- The fixed top segment over the front of an exoskeleton's right knee. A cap on the shank slides beneath it as the knee bends.
- Datum: knee axis and leg plane. Angles run from the line up the thigh, round the front.
- The cap's half width is 28.8 mm at radius 45, 22.3 at 53 and 17 at its rim, radius 55. Its upper edge stands at 33° with the leg stretched 2° past straight, 131° with the wearer seated, and 147° at full bend. Down its shin runs a ridge, 39 mm ahead of the shank's middle line at 36 mm below the axis and 41 mm ahead at 75. The knee's drive turns it with up to 105 N m.
- The thigh cover's sides stand 30 mm either side of the plane. Its front wall begins about 30 mm up the thigh, with its inside 59.5 mm ahead of the axis.
- The thigh frame's outer face, 11.5 mm outward, has M3 threads 46 and 54 mm up and 53 mm ahead.
- Knocks from chairs and tables; indoors.
- 50 a year.

The hood has to follow a turning cap closely, and only 50 are needed, so it is printed in PA12 and painted. Its inside is the cap's own drum shape, enlarged to leave 0.7 mm at the rim.

Outside, flat facets run from 60° to 133°. The upper end tucks under the cover's front wall at 59 mm ahead of the axis. The lower end still overlaps the cap's edge by about 2° when the wearer sits. At full bend the cap leaves the hood by 14°, about 14 mm at the rim. Left open, that is a finger trap: as the leg stretches, the gap shuts with up to 105 N m, or 1.9 kN at the rim. A longer hood can't close it, since with the leg stretched the cap's shin ridge comes up to the hood's inner radius less than 1° past the lower end. So a soft TPU lip, 2 mm thick and curved to the cap, covers the gap. It is a piece of its own, `lip` in the program, printed apart and glued over the last 10 mm of the hood's outside, which stays unpainted there; beneath the hood there is no room for it. It reaches 20 mm past the lower end, to 152°, so it still overlaps the cap's edge by 5° at full bend. It stands 4 mm off the cap's rim, too little for a finger. Slit where the facets meet, it bends out over the ridge as the leg comes straight. Walking does that at every step, so the lip wears. A torn or loose one opens the trap again, and must be replaced before the leg is driven.

An 8 mm thick tab reaches on to the frame and takes two M3 screws. A groove 1 mm deep crosses the ridge.

The part in build123d (millimetres):

```python
"""Right knee hood, and apart from it the soft lip that is glued on."""

import math
from functools import cache
from build123d import *

CLEAR = {2.5: 2.7, 3: 3.4, 4: 4.5, 5: 5.5, 6: 6.6}  # clearance holes
FRAME_TOP = 11.5
HOOD_SCREWS = [(46, 53), (54, 53)]
HOOD_TAB = 8
CAP_PLATE_R = 55
HOOD_RIDGE = [(34, 59), (-7, 59), (-25, 53.5), (-40, 43.5)]
LIP_ARC, LIP_EDGE_R = (123, 152), 49.5  # the hood ends at 132.6, the cap's edge goes to 147
LIP_INSIDE = [(48.2, 29.4), (55.2, 24.9), (59.2, 18.6)]  # radius, half width: 0.1 off the hood's lower end; above it the soft lip is pressed flat into the glue
LIP_OUTSIDE = [(51.2, 29.8), (56.6, 26.3), (61.2, 19.1)]
LIP_SLITS = (18.9, 25.6, -18.9, -25.6)  # where the facets meet


def disc(diameter, *centres):
    with BuildSketch() as sketch:
        with Locations(*(centres or [(0, 0)])):
            Circle(diameter / 2)
    return sketch.sketch


def outline(corners):
    """A polygon; a corner with a third number is rounded by that radius."""
    points = [c[:2] for c in corners]
    area = sum(a[0] * b[1] - a[1] * b[0] for a, b in zip(points, points[1:] + points[:1]))
    with BuildSketch() as sketch:
        Polygon(*(points if area > 0 else points[::-1]), align=None)
        for x, y, radius in (c for c in corners if len(c) > 2 and c[2]):
            fillet(sketch.vertices().sort_by_distance((x, y, 0))[0], radius)
    return sketch.sketch


def rect(x0, x1, y0, y1, radius=0):
    return outline([(x0, y0, radius), (x1, y0, radius), (x1, y1, radius), (x0, y1, radius)])


def centred(length, width, radius=0, at=(0, 0)):
    return rect(at[0] - length / 2, at[0] + length / 2, at[1] - width / 2, at[1] + width / 2, radius)


def about_x(half):
    return outline([*half, *((c[0], -c[1], *c[2:]) for c in reversed(half))])


def pad(sketch, z0, z1, plane=Plane.XY, mode=Mode.ADD):
    extrude(plane.offset(z0) * sketch, amount=z1 - z0, dir=plane.z_dir, mode=mode)


def pocket(sketch, z0, z1, plane=Plane.XY):
    pad(sketch, z0, z1, plane, Mode.SUBTRACT)


def drill(diameter, centres, z0=-300, z1=300, plane=Plane.XY):
    pocket(disc(diameter, *centres), z0, z1, plane)


def spin(profile, mode=Mode.ADD, start=0, end=360, at=Location()):
    """Revolves (radius, z) corners about Z."""
    revolve(at * Rot(0, 0, start) * (Plane.XZ * outline(profile)), Axis.Z.located(at), end - start, mode=mode)


def drum(profile):
    """The whole section of a drum from its (radius, half width) corners."""
    half = [(0, profile[0][1]), *profile]
    return [*half, *((r, -z) for r, z in reversed(half))]


@cache
def make_left_knee_hood():
    """The knee's top segment, on the thigh."""
    def section(x, y):
        r = math.hypot(x, y)
        return Plane((0, 0, 0), (x, y, 0), (y, -x, 0)) * about_x([(r - 11, 29.3), (r - 4, 24.8), (r, 18.5)])

    with BuildPart() as part:
        loft([section(*corner) for corner in HOOD_RIDGE], ruled=True)
        pad(rect(26, 59, 48.5, 57.5, 2), FRAME_TOP, FRAME_TOP + HOOD_TAB)
        spin(drum([(29, 31.3), (45, 29.6), (53.7, 22.7), (CAP_PLATE_R + 0.7, 17.3)]), Mode.SUBTRACT)
        pocket(centred(1.5, 2, at=(6, HOOD_RIDGE[0][1])), -30, 30)  # a groove that looks like a joint between two plates
        drill(CLEAR[3], HOOD_SCREWS)
    return part.part


def make_left_knee_lip():
    """Soft TPU, printed apart and glued over the hood's lower end. It covers the gap that the cap leaves at full bend."""
    with BuildPart() as part:
        spin(drum(LIP_OUTSIDE), start=LIP_ARC[0], end=LIP_ARC[1])
        spin(drum(LIP_INSIDE), Mode.SUBTRACT)
        drill(2 * LIP_EDGE_R, [(0, 0)])
        for z in LIP_SLITS:  # they begin just past the hood's end
            pocket(outline([(0, 0), (-50, 52), (-80, 0)]), z - 0.5, z + 0.5)
    return part.part


lip = make_left_knee_lip()  # not part of the result, which is printed in PA12; turned over, it fits the right knee
piece = make_left_knee_hood()
plane = Plane.XZ

with BuildPart() as part:
    add(piece)
    mirror(about=plane, mode=Mode.REPLACE)

result = part.part
```
